This hub links a motor shaft to the friction disc of its holding brake. The disc must slide along it by a few tenths as the brake works and wears.

Zero is the shaft shoulder that the hub rests on; distances run to the rear. The seat is 36.05 mm in diameter and 22 mm long. A key 10 mm wide and 16 mm long, with round ends, is centred at 10 mm and stands 3 mm proud. The disc's internal spline has 38 teeth of module 1.5 at 20°, with tips on 54.3 mm, and lies from 2.75 to 11.75 mm. Behind it the brake's armature, with a 54 mm bore, begins at 12.25 mm and does not turn.

The disc is pushed on from the rear, unseen. The brake can grip with up to 41 N m, either way, about 3,000 hubs a year.

The disc's spline fixes the teeth at 60 mm over the tips, but the fixed armature behind has a bore of only 54. So the hub has two diameters: a spline 11.5 mm long, which ends 0.75 mm before the armature, and a 48 mm neck with 3 mm of air around it.

The neck brings the hub to 19 mm, longer than the key, and gives the press fit more length on the shaft. At the keyway's corners 2.1 mm of wall is left in the neck and 4.7 mm under the teeth.

The key's straight flank is only 6 mm long: 41 N m at 18 mm is 2,280 N on 3 × 6 mm, or about 130 MPa. That and the sliding spline call for 42CrMo4. The blank is turned from tube, the spline hobbed past the smaller neck and the keyway broached. A 1 mm bevel on the spline's rear end leads the disc on.

The model, in CadQuery:

```python
"""Brake hub."""

import cadquery as cq
from math import acos, cos, dist, pi, radians, sin, tan

LEAD_IN = 0.5
HUB_KEY = (10, 8, 16, 5)
HUB_SEAT = 36
SPLINE_M = 1.5
SPLINE_Z = 38
SPLINE_L = 11.5
SPLINE_LEAD_IN = 1
BRAKE_HUB_L, BRAKE_NECK_D = 19, 48
PRESSURE = 20


def chamfered(points):
    """An outline in which each corner (r, z, c) is broken by c."""
    out = []
    for k, p in enumerate(points):
        if len(p) == 2:
            out.append(p)
            continue
        for q in (points[k - 1], points[(k + 1) % len(points)]):
            share = p[2] / dist(p[:2], q[:2])
            out.append((p[0] + (q[0] - p[0]) * share, p[1] + (q[1] - p[1]) * share))
    return out


def gap_flank(module, teeth, shift, low, high, play=0.0, steps=5):
    """Points on the involute flank of the tooth gap that lies on +x."""
    angle = radians(PRESSURE)
    base = module * teeth / 2 * cos(angle)
    points = []
    for k in range(steps + 1):
        r = low + (high - low) * k / steps
        roll = acos(min(1, base / r))
        half = (pi / 2 - 2 * shift * tan(angle) + play / module) / teeth - (tan(angle) - angle) + (tan(roll) - roll)
        points.append((r * cos(half), r * sin(half)))
    return points


def mirrored(points):
    return [(x, -y) for x, y in reversed(points)]


def keyway_top(key, seat):
    return seat / 2 - key[3] + key[1] + 0.3


SPLINE_D, SPLINE_ROOT = SPLINE_M * (SPLINE_Z + 2), SPLINE_M * (SPLINE_Z - 2.5)


def spline_gaps(root_d, tip_d, length):
    """The tooth gaps of the involute spline between hub and friction disc."""
    flank = gap_flank(SPLINE_M, SPLINE_Z, 0, SPLINE_M * (SPLINE_Z / 2 - 0.9), tip_d / 2 + 0.2, steps=2)
    other = mirrored(flank)
    foot = (root_d / 2, flank[0][1] - 0.25)
    gap = (
        cq.Workplane("XY")
        .moveTo(*flank[0])
        .threePointArc(flank[1], flank[2])
        .lineTo(*other[0])
        .threePointArc(other[1], other[2])
        .lineTo(foot[0], -foot[1])
        .lineTo(*foot)
        .close()
        .extrude(length)
        .val()
    )
    return cq.Workplane("XY").polarArray(0, 0, 360, SPLINE_Z).eachpoint(lambda loc: gap.moved(loc))


BRAKE_HUB_SECTION = [(HUB_SEAT / 2, 0, LEAD_IN), (SPLINE_D / 2, 0, LEAD_IN), (SPLINE_D / 2, SPLINE_L, SPLINE_LEAD_IN), (BRAKE_NECK_D / 2, SPLINE_L),
                     (BRAKE_NECK_D / 2, BRAKE_HUB_L, LEAD_IN), (HUB_SEAT / 2, BRAKE_HUB_L, LEAD_IN)]

keyway = cq.Workplane("XY").box(
    keyway_top(HUB_KEY, HUB_SEAT), HUB_KEY[0], BRAKE_HUB_L, centered=(False, True, False)
)

hub = (
    cq.Workplane("XZ")
    .polyline(chamfered(BRAKE_HUB_SECTION))
    .close()
    .revolve(360, (0, 0, 0), (0, 1, 0))
    .cut(spline_gaps(SPLINE_ROOT, SPLINE_D + 0.2, BRAKE_HUB_L))
    .cut(keyway)
)

result = hub
```
